Space is the trouble here. A rope pulley, 44 mm in diameter and 6 mm wide, runs flat inside the mouth of a sliding tube, and needs an axle that can be taken out again when the rope is changed.

Measure inward from the tube's outer face. The tube's wall is at 0 to 2 mm and has a 10.2 mm hole. A guide plate is at 10 to 12 mm and has an 8 mm hole in line. The pulley's middle is at 6.5 mm, and its dry bush has a 10 mm bore. A housing passes 1 mm outside the wall, and another tube slides 1 mm behind the plate, so the axle may stand out at neither end.

Both strands of the rope pull down, 1.8 kN together. The mouth is open 25 mm above the axle, and a tool can reach in there. We build 3,000 a year.

With moving tubes 1 mm away on both sides, a head or an outside clip is impossible. The axle has to be held from within the 8 mm between wall and plate.

It is a stub 12 mm long, turned and parted from S355 bright bar and zinc-plated. The inner end steps down to 7.9 mm for 2 mm and fills the plate's hole. Its shoulder rests on the plate and stops it going further in. The rest is 9.95 mm, which suits the bush and passes the 10.2 mm hole. An 8 mm groove lies just inside the wall. A clip pushed on from the tube's mouth sits there and stops the axle moving out. Take the clip off, and the axle draws out through the wall.

Held at both ends, it is lightly loaded. The plate carries 990 N at 4.5 mm from the pulley's middle, so the bending is 4.5 Nm, or about 46 MPa.

CAD program (FreeCAD, mm):

```python
"""High axle. z runs outward: z = 0 is the inner end, at the plate's far face, and z = 12 is the tube's outer face."""

import FreeCAD as App
import Part
from FreeCAD import Vector

AXLE_CLIP = (8, 16, 1)
PLAY = 0.25  # beside a pivoting piece
MIDDLE = (60, 50)
GUIDE_H = 10
GUIDE_T = 2
PULLEY = (44, 37, 6)
PULLEY_PLANE = 23.5
AXLE_D = 9.95
AXLE_TIP = 7.9
AXLE_GROOVE, AXLE_SEAT = (AXLE_CLIP[0], AXLE_CLIP[2] + 0.1), PULLEY[2] + 2 * PLAY
AXLE_END = MIDDLE[0] / 2 - PULLEY_PLANE - AXLE_SEAT / 2 - AXLE_GROOVE[1]
HIGH_AXLE_STEPS = (AXLE_TIP, GUIDE_T), (AXLE_D, GUIDE_H - AXLE_GROOVE[1] - AXLE_END), AXLE_GROOVE, (AXLE_D, AXLE_END)
steps = HIGH_AXLE_STEPS
lead = 0.5

cylinders = []
z = 0
for d, length in steps:
    cylinders.append(Part.makeCylinder(d / 2, length, Vector(0, 0, z)))
    z += length
pin = cylinders[0].multiFuse(cylinders[1:])

inner = min(pin.Faces, key=lambda f: f.CenterOfMass.z)
pin = pin.makeChamfer(lead, inner.Edges)
outer = max(pin.Faces, key=lambda f: f.CenterOfMass.z)
result = pin.makeChamfer(0.5, outer.Edges)
Part.show(result)
```
